Background: a steering arm tilts between two steel ears, and at each end of its travel it must land softly first and then firmly.

- The ears' inner faces are 72 mm apart. This part is welded between them, with its middle 54 mm from the hinge.
- The arm's face is 70 mm wide and flat; at one end of travel it has a 24 mm slot along its middle.
- Two rubber buffers, 20 mm in diameter and 15 mm high, each with an M6 stud 10 mm long, do the soft landing. They must never be crushed by more than 2 mm.
- A driver can push with 900 N, 510 mm from the hinge.
- At one end of travel an 8 mm gas spring rod crosses the middle of the part, reaching 9 mm below its landing face. One part number must serve both ends.
- 300 a year.

Leverage turns the driver's push into 900 × 510 / 54 = 8.5 kN at the stop. Rubber can't hold that, so the bar itself has to.

I saw it from 30 × 25 mm flat bar in S355, 72 mm long to fit between the ears. Each buffer stands in a 22 mm pocket 13 mm deep and so rises 2 mm above the steel. Once the arm has pressed them down that far it lies on the bar. The pockets leave 1 mm around the rubber for it to bulge, and 12 mm of metal below for the M6 thread.

A notch 14 mm wide and 13 mm deep lets the gas spring's rod pass with 3 mm on each side. It is the weakest section, 30 × 12 mm. With half the load on either side, 15 mm from the ear, it sees 4,250 × 15 / 720 = 89 MPa.

CAD program (build123d, mm):

```python
"""Stop bar. z points toward the arm; z = 0 is the floor of the buffers' pockets, 13 mm below the landing face."""

import math
from build123d import *

UP = (0, 0, 1)
LEFT = (1, 0, 0)
REAR = (0, 1, 0)
CUT = Mode.SUBTRACT


def sin(degrees):
    return math.sin(math.radians(degrees))


def tan(degrees):
    return math.tan(math.radians(degrees))


def at(x=0, y=0, z=0, way=UP, across=None):
    """A place whose z points along way."""
    return Plane(origin=(x, y, z), z_dir=way, x_dir=across or (REAR if abs(way[0]) == 1 else LEFT if way[0] == 0 else None)).location


def level(points, z=0, way=UP):
    return [at(x, y, z, way) for x, y in points]


EAR_IN = 36
STOP_BAR = (30, 25)
BUFFER = (20, 15, 6)
BUFFER_X = 23
BUFFER_SINK, BUFFER_SUNK, ROD_NOTCH = 22, 13, 14  # they stand 2 mm out of their bar, which stops the arm 1.7 degrees further on


def bends_of(points, closed):
    """For each corner (u, v) or (u, v, radius): where its arc starts, its middle, and where it ends."""
    out = []
    for k, p in enumerate(points):
        here = Vector(*p[:2])
        if len(p) < 3 or not closed and k in (0, len(points) - 1):
            out.append((here, None, here))
            continue
        a, b = [(Vector(*q[:2]) - here).normalized() for q in (points[k - 1], points[(k + 1) % len(points)])]
        half = a.get_angle(b) / 2
        out.append((here + a * p[2] / tan(half), here + (a + b).normalized() * p[2] * (1 / sin(half) - 1), here + b * p[2] / tan(half)))
    return out


def line_of(points, closed=True):
    corners = bends_of(points, closed)
    with BuildLine(mode=Mode.PRIVATE) as line:
        for k, (start, middle, end) in enumerate(corners):
            if middle is not None:
                ThreePointArc(start, middle, end)
            if closed or k < len(corners) - 1:
                Line(end, corners[(k + 1) % len(corners)][0])
    return line.wire()


def face_of(points):
    face = Face(line_of(points))
    return face if face.normal_at().Z > 0 else -face


def limits(u0, u1, v0, v1, r=0):
    return [(u, v, r) if r else (u, v) for u, v in ((u0, v0), (u1, v0), (u1, v1), (u0, v1))]


def prism(points, z0, z1, plane=Plane.XY, mode=Mode.ADD):
    extrude(plane.offset(z0) * face_of(points), z1 - z0, dir=plane.z_dir, mode=mode)


def block(x0, x1, y0, y1, z0, z1, r=0, mode=Mode.ADD):
    prism(limits(x0, x1, y0, y1, r), z0, z1, mode=mode)


def post(places, d, z0, z1, mode=Mode.ADD):
    with Locations(*[p * Pos(0, 0, (z0 + z1) / 2) for p in places]):
        Cylinder(d / 2, abs(z1 - z0), mode=mode)


def bore(places, d, z0, z1):
    post(places, d, z0, z1, CUT)


BUFFERS = level([(-BUFFER_X, 0), (BUFFER_X, 0)])

w, t = STOP_BAR
with BuildPart() as part:
    block(-EAR_IN, EAR_IN, -w / 2, w / 2, BUFFER_SUNK - t, BUFFER_SUNK)
    block(-ROD_NOTCH / 2, ROD_NOTCH / 2, -w / 2, w / 2, 0, BUFFER_SUNK, mode=CUT)  # passes the gas spring's rod
    bore(BUFFERS, BUFFER_SINK, 0, BUFFER_SUNK)
    bore(BUFFERS, BUFFER[2], 0, BUFFER_SUNK - t)

result = part.part
```
